The fixed inner length of a drone's arm joins the hub to a folding hinge. Measured from the aircraft's centre, two 8 mm wide clamps grip a 30 mm diameter at 130 and 209 mm, and a 4 mm dowel enters from below at 130 mm. The hinge's 30.15 mm socket runs from 267 mm to a stop at 305 mm, with 3.2 mm rivets from both sides at 286 mm. Two 4 mm power leads and a 2.5 mm signal lead pass inside; the power leads' plug ends 72 mm from the centre, and the leads need room to bend. An open plastic bush, pressed 11 mm into the tube's inner end, keeps the sawn edge off them. A rotor lifts with up to 120 N at 680 mm. Yearly need: 400.

Bending is worst at the outer face of the outer clamp, 213 mm out: 120 N x 467 mm = 56 N m. A 30 mm tube with a 1.5 mm wall has a section modulus of 912 mm³, so it sees 61 MPa. A 1 mm wall would see 88 MPa, uncomfortably high for 6061-T6 under a load that pulses with every blade.

Drawn tube, sawn and drilled in a jig, needs no other shaping. It is 193 mm long and starts at 112 mm. That leaves 14 mm of tube inboard of the inner clamp, and 40 mm for the leads to bend behind the power plug.

The rivet holes are 3.3 mm and lie at the sides, where vertical bending stresses them least. The 4.1 mm dowel hole goes through the lower wall only, at the inner clamp, where the bending moment has fallen to nothing. Anodising follows the drilling.

The part in CadQuery (millimetres):

```python
"""Stub tube. x runs outward from its inner end, which lies 112 mm from the aircraft's centre; z points up."""

import cadquery as cq

CLAMP_AT = (130, 209)
DOWEL_HOLE = 4.1
HINGE_R = 315
STUB_START = 112
ARM_D = 30
STUB_WALL = 1.5
SLEEVE_L = 48
RIVET_HOLE = 3.3
RIVET_IN = 19
FLANGE_T = 10
PEG_HOLE = 3.3


def tube(d, wall, length, cross_holes=(), hole_d=RIVET_HOLE, peg_holes=()):
    """A tube along x from 0, drilled right through: along y at cross_holes, here for the rivets, and along z at peg_holes, of which this part has none."""
    piece = cq.Workplane("YZ").circle(d / 2).circle(d / 2 - wall).extrude(length)
    for x in cross_holes:
        piece = piece.cut(
            cq.Workplane("XZ").moveTo(x, 0).circle(hole_d / 2).extrude(d, both=True)
        )
    for x in peg_holes:
        piece = piece.cut(
            cq.Workplane("XY").moveTo(x, 0).circle(PEG_HOLE / 2).extrude(d, both=True)
        )
    return piece


STUB_L = HINGE_R - FLANGE_T - STUB_START
STUB_HOLES = [HINGE_R - SLEEVE_L + RIVET_IN - STUB_START]
STUB_DOWEL_AT = CLAMP_AT[0] - STUB_START

stub = tube(ARM_D, STUB_WALL, STUB_L, STUB_HOLES).cut(
    cq.Workplane("XY").moveTo(STUB_DOWEL_AT, 0).circle(DOWEL_HOLE / 2).extrude(-ARM_D)
)

result = stub
```
